On top of our drone the camera lifts out by hand, and this lid is what the operator grips. It is part of the camera module and continues the body's curved back. Axes: x aft of the nose, z up from the root plane.

Under it is the camera's housing, its rim at z 36, with holes for four 2.9 mm screws at (247, ±44) and (302, ±36). The camera, 48 x 75 mm in plan and centred at x 269, has its top at z 34.5 and must not rattle. Four magnets of 6 x 3 mm in the body, at (250, ±59) and (308, ±52), have their faces 5.2 mm below the outer skin. They hold the whole module, up to 0.45 kg, against jolts of 4 g.

The battery's lid ends at x 231, and a finger scoop on the centreline runs on from there to x 238. A lamp begins at x 356. Sun, rain, 1,500 a year.

ASA stands years of sun without paint, and a curved lid with bosses is a plain injection moulding. It runs from x 235 to 339 and is 140 mm wide at the front, enough to cover housing and magnets. Its front edge lies over the scoop, where a finger gets under it.

The wall is 1.2 mm to save weight, and 1.5 mm at the narrow rear tab. Two fine ridges run along each side.

Four cups hang from the inside and hold 6 x 3 mm magnets face to face with the body's. A jolt of 4 g on 0.45 kg is 18 N. I estimate 36 N for the four pairs, to be tested.

Bosses reach down to the housing's rim, with wells that sink the screws' heads and leave 1.5 mm of plastic to clamp. Two ribs, 40 mm long and 1 mm thick, end 1 mm above the camera's top, at z 35.5, and press on strips of soft foam, 2 mm thick, stuck to the camera's top. Ribs that ended on the camera itself would only just touch it, with no squeeze, so a lid, housing or camera that is 0.2 mm off could leave a gap, and the camera would rattle. The foam is squeezed by 1 mm, so 0.2 mm on each of the three still leaves 0.4 mm of squeeze.

The model, in build123d:

```python
"""Camera cover."""

import functools
import math
from bisect import bisect
from build123d import *

DRAFT = 1
WALL = 1.5
BOND = 0.1
POD = [(0, 0, 0, 0, 2, 2), (10, 34, 15, 11, 2.1, 2), (30, 55, 26, 18, 2.3, 2), (80, 79, 44, 27, 2.9, 2.1), (120, 91, 52, 32, 3.2, 2.4), (165, 100, 54, 34.5, 3.3, 2.8),
       (220, 102, 52, 36, 3.3, 3.2), (275, 98, 47, 36.5, 3.3, 3.3), (325, 86, 42, 34, 3.2, 3.2), (370, 55, 36, 26.5, 2.6, 2.6), (412, 30, 31, 19, 2.3, 2.3), (450, 19, 25, 13, 2, 2)]
NOSE_LIFT, NOSE_RUN = 7, 150
BLEND = 800
STUB_SWEEP, STUB_GROWTH, STUB_END = 0.18, 0.004, -128
HUMP_C = 216
HUMP_LENGTH = 62
HUMP_HEIGHT = 18
SWEEP = 30
ROOT_X, ROOT_Y = 174, 189
ROOT_CHORD, HINGE_C, HINGE_Z = 251, 220, 8
EDGE = 3.6  # trailing edge
FOIL = [(0, 0, 0, 0, 0), (0.02, 5.5, 3.5, 3.8, 2.6), (0.08, 12.5, 6.5, 8, 4.6), (0.18, 19, 9, 11.5, 6), (0.33, 22.5, 10.5, 13.5, 7),
        (0.5, 21, 10, 13.5, 6.7), (0.75, 14.5, 7.5, 11.3, 5), (1, HINGE_Z, 4.5, HINGE_Z, 2.5)]
COVER = 1.2
CAMERA_COVER = [(235, 70, 1.5), (322, 62, 2), (322, 25, 4), (339, 15, 7)]
CAMERA_TAB = (311, 345, -40, 40)  # here the camera's cover is a full wall thick
COVER_RIDGES, RIDGE = [((238, 51), (319, 38)), ((238, 60), (319, 51))], (1.2, 0.4)  # width, height
CAMERA_MAGNET = (6, 3)
CAMERA_MAGNETS = [(250, 59), (250, -59), (308, 52), (308, -52)]
CAMERA = (48, 75, 33)
CAMERA_X = 269
FOAM_ROOM = 1  # between ribs and camera, for soft foam 2 thick
HOUSING = (50.6, 77.6, 36)
HOUSING_LUGS = [(247, 44), (302, 36), (302, -36), (247, -44)]
SIN, COS = math.sin(math.radians(SWEEP)), math.cos(math.radians(SWEEP))


def slope(degrees):
    return math.tan(math.radians(degrees))


def fair(rows, column):
    """A fair curve through one column of rows that start with a round nose: a natural spline over the root of the first column."""
    u, v = [math.sqrt(r[0]) for r in rows], [r[column] for r in rows]
    bend, carry = [0.0] * len(u), [0.0] * len(u)
    for i in range(1, len(u) - 1):
        share = (u[i] - u[i - 1]) / (u[i + 1] - u[i - 1])
        pivot = share * bend[i - 1] + 2
        turn = (v[i + 1] - v[i]) / (u[i + 1] - u[i]) - (v[i] - v[i - 1]) / (u[i] - u[i - 1])
        bend[i], carry[i] = (share - 1) / pivot, (6 * turn / (u[i + 1] - u[i - 1]) - share * carry[i - 1]) / pivot
    for i in range(len(u) - 2, -1, -1):
        bend[i] = bend[i] * bend[i + 1] + carry[i]

    def at(x):
        t = math.sqrt(max(x, 0))
        i = min(bisect(u, t), len(u) - 1)
        step = u[i] - u[i - 1]
        a = (u[i] - t) / step
        return a * v[i - 1] + (1 - a) * v[i] + ((a**3 - a) * bend[i - 1] + ((1 - a) ** 3 - 1 + a) * bend[i]) * step**2 / 6
    return at


def ramp(rows, x):
    i = min(max(bisect([r[0] for r in rows], x), 1), len(rows) - 1)
    (a, p), (b, q) = rows[i - 1], rows[i]
    return p + (q - p) * (x - a) / (b - a)


def rounded(corners, z, grow=0.0, radius=0.0):
    """An outline at height z through corners (x, y) or (x, y, radius), moved outward by grow."""
    at = [Vector(c[0], c[1], z) for c in corners]
    turn = math.copysign(1, sum(a.cross(b).Z for a, b in zip(at, at[1:] + at[:1])))
    ends = []
    for k, corner in enumerate(corners):
        a, b = (at[k] - at[k - 1]).normalized(), (at[(k + 1) % len(at)] - at[k]).normalized()
        angle = math.atan2(a.cross(b).Z, a.dot(b))
        point = at[k] + (a + b).normalized().cross(Vector(0, 0, turn)) * grow / math.cos(angle / 2)
        r = corner[2] if len(corner) > 2 else radius
        r = r and max(r + grow * math.copysign(1, angle * turn), 0.2)
        run = r * math.tan(abs(angle) / 2)
        ends.append((point - a * run, a, point + b * run))
    edges = []
    for (start, way, end), (onward, _, _) in zip(ends, ends[1:] + ends[:1]):
        edges += ([Edge.make_tangent_arc(start, way, end)] if start != end else []) + [Edge.make_line(end, onward)]
    return Wire(edges)


def prism(corners, z, reach, draft=DRAFT, radius=0.0, grow=0.0):
    """From the outline at z to the height reach (or to two heights), narrowing by draft degrees; a negative draft widens."""
    levels = sorted({z, *(reach if isinstance(reach, tuple) else (reach,))})
    return Solid.make_loft([rounded(corners, h, grow - abs(h - z) * slope(draft), radius) for h in levels], ruled=True)


def oblong(x0, x1, y0, y1):
    return [(x0, y0), (x1, y0), (x1, y1), (x0, y1)]


def centred(x, y, size):
    return oblong(x - size[0] / 2, x + size[0] / 2, y - size[1] / 2, y + size[1] / 2)


def on_side(corners, side):
    return [(c[0], side * c[1], *c[2:]) for c in corners]


def both_sides(half):
    return [*half, *on_side(half, -1)[::-1]]


def rod(a, b, d, draft=0.0):
    """A round of diameter d at a that runs to b, narrowing by draft degrees."""
    plane, length = Plane(Vector(a), z_dir=Vector(b) - Vector(a)), (Vector(b) - Vector(a)).length
    return Solid.make_cone(d / 2, d / 2 - length * slope(draft), length, plane) if draft else Solid.make_cylinder(d / 2, length, plane)


def post(x, y, z, reach, d, draft=DRAFT):
    return rod((x, y, z), (x, y, reach), d, draft)


def lines(points):
    return [Edge.make_line(p, q) for p, q in zip(points, points[1:])]


def curve(points):
    return Edge.make_spline(points, parameters=list(range(len(points))))


pod_width, pod_top, pod_bottom, top_fullness, bottom_fullness = (fair(POD, k) for k in range(1, 6))
root_top, root_bottom, tip_top, tip_bottom = (fair(FOIL, k) for k in range(1, 5))


def blend(a, b, width=BLEND):
    return max(a, b) + max(width - abs(a - b), 0) ** 3 / (6 * width**2)


def pod_square(x, y, side, grow):
    x = max(x + grow * max(1 - x / 80, 0), 1e-3)
    swell = grow * min(1, math.sqrt(x / 30))
    high = (pod_top if side > 0 else pod_bottom)(x) + swell
    return high**2 * (1 - (abs(y) / (pod_width(x) + swell)) ** (top_fullness if side > 0 else bottom_fullness)(x))


def stub_square(c, s, side, grow, hump=HUMP_HEIGHT):
    nose, foil = STUB_SWEEP * s - grow, root_top if side > 0 else root_bottom
    if c < nose:
        return (c - nose) * 8
    high = foil((c - nose) / (HINGE_C - nose)) if c < HINGE_C else max(ramp([(HINGE_C, foil(1)), (ROOT_CHORD, EDGE / 2)], c), EDGE / 2)
    high = high * (1 - STUB_GROWTH * min(s, 10) * (0.5 if side > 0 else 1)) + grow * min(1, math.sqrt((c - nose) / 6))
    return blend(high**2, hump**2 * (1 - abs(2 * (c - HUMP_C) / HUMP_LENGTH) ** 3), 150) if side > 0 else high**2


def skin_square(x, y, side, grow=0.0):
    dx, dy = x - ROOT_X, abs(y) - ROOT_Y
    c, s = dx * COS - dy * SIN, dx * SIN + dy * COS
    return blend(pod_square(x, y, side, grow), stub_square(c, s, side, grow) - max(STUB_END - s, 0) ** 2 / 2)


def lift(x):
    return NOSE_LIFT * max(1 - x / NOSE_RUN, 0) ** 2


def skin(x, y, side=1, grow=0.0):
    return lift(x) + side * math.sqrt(max(skin_square(x, y, side, grow), 0))


@functools.cache
def crown(drop=0.0):
    """All that lies under the body's back, lowered by drop: the covers are cut from it."""
    sections = []
    for x in range(66, 403, 14):
        points = [Vector(x, y, skin(x, y) - drop) for y in (pod_width(x) * k / 7.5 for k in range(-6, 7))]
        sections.append(Wire([curve(points), *lines([points[-1], Vector(x, 110 - drop, -drop), Vector(x, drop - 110, -drop), points[0]])]))
    return Solid.make_loft(sections)


def cover_plate(corners, thick=COVER):
    return ((prism(corners, 20, 70, 0) & crown()) - crown(thick)).solid()


def beside_tab(drop, grow=0.0):
    """All that lies under the camera's cover, except under its thicker tab."""
    return crown(drop) - prism(oblong(*CAMERA_TAB), 20, 70, 0, 3, grow)


def under_cover(*features):
    return [(feature & crown(COVER / 2)).solid() for feature in features]


def magnet_z(x, y, size):
    """Where a cover's magnet meets the body's."""
    return round(skin(x, y) - COVER - size[1] - 1, 1)


def magnet_cups(places, size):
    seats = [(x, y, magnet_z(x, y, size)) for x, y in places]
    return under_cover(*(post(x, y, z, 60, size[0] + 2.4, -DRAFT) for x, y, z in seats)), [post(x, y, z - 1, z + size[1], size[0] + BOND, 0) for x, y, z in seats]


seat = HOUSING[2]
with BuildPart() as cover:
    add(cover_plate(both_sides(CAMERA_COVER), WALL))
    add(beside_tab(COVER), mode=Mode.SUBTRACT)
    for (x0, y0), (x1, y1) in COVER_RIDGES:
        strip = [(x0, y0 - RIDGE[0] / 2), (x1, y1 - RIDGE[0] / 2), (x1, y1 + RIDGE[0] / 2), (x0, y0 + RIDGE[0] / 2)]
        add([(prism(on_side(strip, side), 20, 70, 0) & crown(-RIDGE[1])) - crown(COVER / 2) for side in (1, -1)])
    add(under_cover(*(prism(centred(CAMERA_X, y, (CAMERA[0] - 8, 1)), WALL + CAMERA[2] + FOAM_ROOM, 60, -0.5) for y in (-24, 24))))  # hold the camera down through the foam
    cups, seats = magnet_cups(CAMERA_MAGNETS, CAMERA_MAGNET)
    add(cups + under_cover(*(post(x, y, seat, 60, 9, -DRAFT) for x, y in HOUSING_LUGS)))
    add(seats, mode=Mode.SUBTRACT)
    for x, y in HOUSING_LUGS:
        add([post(x, y, seat + WALL, 60, 6.4, -DRAFT), post(x, y, seat - 1, seat + 3, 3.2, 0)], mode=Mode.SUBTRACT)

result = cover.part
```
